- One phase's winding on the ring choke that filters a motor drive's mains. Three turns are needed, for 39 A, and half as much again for a minute.
- Datum: ring axis and circuit board face, z = 0; angles count from the winding's middle.
- The ring is a closed plastic case, 48.4 mm outside, 26.6 bore, z = 6.7 to 31.7, with edges rounded to 4 mm.
- A base plate's top lies at z = 4. Walls 2 mm thick stand in the bore at ±60°, between this phase and the next.
- The ends go down through 3.1 mm holes in the plate and 2.8 mm holes in the 2 mm board: at radius 25.55, -16 and -7°; at radius 11.95, +16 and +36°.
- Other parts begin 29.5 mm from the axis.
- Warm air inside the drive, stirred by a small fan. The case is closed before winding.
- 60,000 a year.

Because the ring is closed, the wire must be threaded through it by hand, and that decides its thickness. I lay two enamelled copper wires of 2.5 mm side by side. Together they have 9.8 mm², so 39 A gives 4.0 A/mm². One wire of that section would be 3.5 mm thick: stiffer to thread, and stretched by 31% round the 4 mm edges instead of 24%.

- **Width:** three turns of two wires, 2.7 mm each over the enamel, take 16.2 mm. The coil is held to 17 mm, in one layer, and keeps 0.8 mm off the walls in the bore.
- **Height:** one layer adds 2.7 mm, which just fits between ring and plate. Outside, it ends at radius 26.9, inside the free room.
- **Ends:** both wires start outside the ring and finish in its bore. They are stripped and tinned, and reach 3.5 mm below the board's face, so 1.5 mm stands out behind for solder.

CAD program (CadQuery, mm):

```python
"""Filter winding. Three turns of two wires, whose stripped ends pass the base and are soldered in the board. The turns are drawn as one shell. Here z = 0 is the ring's middle, 19.2 over the board's face"""

import cadquery as cq

FILTER_CORE = (45, 30, 20)
FILTER_BASE = 4
FILTER_CASE, FILTER_FLOOR, FILTER_BEND = (48.4, 26.6), 2.5, 4          # the wire stretches 24% round the case's edges
FILTER_RIM = 56.6
FILTER_WIRE = 2.5
FILTER_BUILD = 2.7
FILTER_COIL = 17
FILTER_SECTOR = 100
FILTER_HIGH = FILTER_CORE[2] + 2 * FILTER_FLOOR
FILTER_MIDDLE = FILTER_BASE + FILTER_BUILD + FILTER_HIGH / 2
FILTER_TAILS = [((d + s * FILTER_BUILD) / 2, angle) for d, s, angles in zip(FILTER_CASE, (1, -1), ((-16, -7), (16, 36))) for angle in angles]
LEAD_TAIL = 3.5


def about(middle, size):
    return middle - size / 2, middle + size / 2


def grown(span, by):
    return min(span) - by, max(span) + by


def sector(u, v, r):
    """A rectangle over two spans, with a corner radius, revolved through the winding's sector."""
    patch = (
        cq.Sketch()
        .push([(sum(u) / 2, sum(v) / 2)])
        .rect(max(u) - min(u), max(v) - min(v))
        .reset()
        .vertices()
        .fillet(r)
        .reset()
    )
    return (
        cq.Workplane("XZ")
        .placeSketch(patch)
        .revolve(FILTER_SECTOR, (0, 0, 0), (0, 1, 0))
        .rotate((0, 0, 0), (0, 0, 1), -FILTER_SECTOR / 2)
    )


eye, high = [d / 2 for d in FILTER_CASE], about(0, FILTER_HIGH)

winding = (
    sector(grown(eye, FILTER_BUILD), grown(high, FILTER_BUILD), FILTER_BEND + FILTER_BUILD)
    .cut(sector(eye, high, FILTER_BEND))
    .intersect(cq.Workplane("XY").box(2 * FILTER_RIM, FILTER_COIL, 2 * FILTER_HIGH))
)

for r, angle in FILTER_TAILS:
    tail = (
        cq.Workplane("XY")
        .center(r, 0)
        .circle(FILTER_WIRE / 2)
        .extrude(-FILTER_MIDDLE - LEAD_TAIL)
        .rotate((0, 0, 0), (0, 0, 1), angle)
    )
    winding = winding.union(tail)

result = winding
```
